A small hand-launched aeroplane carries its tail on a tube, held in a socket at the rear of a thin-walled nylon pod. This part supports the socket's front end inside the pod. Heights are from the belly, sideways positions from the centre plane.

- Socket: 18 mm outside diameter, axis at height 10.5, on the centre plane.
- Pod inside: about 47 mm wide at height 25 and 34 mm at height 56; the belly wall is 1.2 mm thick.
- The pod's side walls can hold the part between heights 12 and 50.
- A servo tray ends here in a tenon 3 mm thick and 12 mm high, 11.75 to 14.75 left of centre, heights 30 to 42.
- Load: 10 N on the tailplane becomes about 60 N here, up or down.
- Above height 60 the neck stays open for cooling air.
- 60 a year.

This is a flat piece with holes, loaded in its own plane, so I cut it by laser from 3 mm plywood. It glues well to both the nylon and the wooden tray. Pressed up, the socket's 60 N over 18 x 3 mm is only about 1 MPa.

The outline follows the pod's inside with 0.15 mm for glue, taken at the narrower of the two faces so that it goes in. It stops at height 56, just above the walls' grip, and leaves the neck open.

The socket's hole is 18.3 mm, again with a 0.15 mm bond line. Its lowest point reaches height 1.35, which is the frame's own lower edge, so the wood there would run out to nothing. I cut it away in a slot 12 mm wide. Pressed down, the socket then bears on only 3 mm of its width on each side of the slot: 60 N over 2 x 3 x 3 mm is about 3.3 MPa, still little for plywood, which stands 10 MPa and more in its own plane. The tray's tenon gets a slot of 3.3 x 12.3 mm, so tray and frame lock together before they are bonded into the pod.

The model, in CadQuery:

```python
"""Boom frame."""

import math
import cadquery as cq

GLUE = 0.15
PLY = 3
POD_WALL = 1.2
POD_ROWS = [
    (117, 91, 48.5, 44, 47.5, 44, 46.5, 45.5, 44, 3, 0.55),
    (143, 106, 56, 45.5, 53, 45.5, 50, 47, 45.5, 2.5, 0.55),
    (178, 126, 72, 48, 65, 48, 58, 51, 47.5, 2, 0.56),
    (210, 141, 86, 49.5, 76, 49.5, 64, 52, 48, 1, 0.58),
    (245, 153, 98, 50, 84, 50, 68, 51, 48, 0.5, 0.60),
    (313, 171, 120, 48, 90, 48, 66, 45, 46, 0, 0.61),
    (355, 179, 133, 44, 88, 43, 62, 38, 42, 0, 0.61),
    (397, 182, 143, 37, 80, 33, 60, 33, 34, 0, 0.60),
    (430, 182, 149, 31, 76, 19, 58, 25, 25, 0, 0.58),
    (457, 180, 152, 26.5, 82, 1, 54, 16, 17, 0, 0.56),
    (475, 178.5, 154, 24, 98, -10, 39, 12.5, 12.5, 0, 0.55),
    (495, 176.5, 155, 21.5, 112, -14, 28, 10.5, 10.5, 0, 0.55),
]
BOOM_FRAME_X = 428
ARM_Z = 10.5
ARM_T = 1.5
ARM_MID = ARM_Z + ARM_T / 2
BOOM_Z = 10.5
SOCKET_D = 18
ELEVATOR_ROD_Y = -0.5
TRAY_Y = ELEVATOR_ROD_Y - ARM_MID


def between(rows, x):
    """The row at x, on curves that pass through the given rows and never overshoot them."""
    rates = [[(v - u) / (b[0] - a[0]) for u, v in zip(a, b)] for a, b in zip(rows, rows[1:])]
    slopes = [rates[0], *([2 * p * q / (p + q) if p * q > 0 else 0 for p, q in zip(a, b)] for a, b in zip(rates, rates[1:])), rates[-1]]
    k = min(max(sum(r[0] <= x for r in rows) - 1, 0), len(rows) - 2)
    h = rows[k + 1][0] - rows[k][0]
    t = (x - rows[k][0]) / h
    return [(1 + 2 * t) * (1 - t) ** 2 * a + t * (1 - t) ** 2 * h * p + t * t * (3 - 2 * t) * b + t * t * (t - 1) * h * q for a, b, p, q in zip(rows[k], rows[k + 1], slopes[k], slopes[k + 1])]


def pod_spans(x, wall):
    """The right half of the section at x, from crown to belly: five cubic spans in (y, z)."""
    row = between(POD_ROWS, x)
    thick = [wall * math.hypot(1, (b - a) / 8) for a, b in zip(between(POD_ROWS, x - 4), between(POD_ROWS, x + 4))]
    _, top, zu, wu, za, ww, zb, zl, wl, belly, k = row
    pinch = min(max((wu - ww) / 25, 0), 1)
    top, wu, ww, wl, belly, za, zb = top - thick[1], wu - thick[3], ww - thick[5], wl - thick[8], belly + thick[9], za + pinch * thick[4], zb - pinch * thick[6]
    return [[(0, top), (k * wu, top), (wu, zu + k * (top - zu)), (wu, zu)],
            [(wu, zu), (wu, zu - 0.5 * (zu - za)), (ww, za + 0.3 * (zu - za)), (ww, za)],
            [(ww, za), (ww, (2 * za + zb) / 3), (ww, (za + 2 * zb) / 3), (ww, zb)],
            [(ww, zb), (ww, zb - 0.3 * (zb - zl)), (wl, zl + 0.5 * (zb - zl)), (wl, zl)],
            [(wl, zl), (wl, zl - k * (zl - belly)), (k * wl, belly), (0, belly)]]


def frame_blank(x, station, wall=POD_WALL + 0.15):
    """A plywood frame from x aft, cut to the pod's inside at the narrower of its two faces."""
    right = pod_spans(station, wall)
    left = [[(-y, z) for y, z in span[::-1]] for span in right[::-1]]
    outline = cq.Workplane("YZ", origin=(x, 0, 0))
    for span in right + left:
        outline = outline.bezier(span)
    return outline.close().extrude(PLY)


x = BOOM_FRAME_X
result = (
    frame_blank(x, x + PLY)
    # flat top
    .moveTo(-60, 56).rect(120, 144, centered=False).cutBlind(PLY)
    # boom socket, open at the belly
    .moveTo(-6, -1).rect(12, BOOM_Z + 1, centered=False).cutBlind(PLY)
    .moveTo(0, BOOM_Z).circle(SOCKET_D / 2 + GLUE).cutBlind(PLY)
    # tray slot
    .moveTo(TRAY_Y - PLY - GLUE, 30 - GLUE)
    .rect(PLY + 2 * GLUE, 12 + 2 * GLUE, centered=False)
    .cutBlind(PLY)
)
```
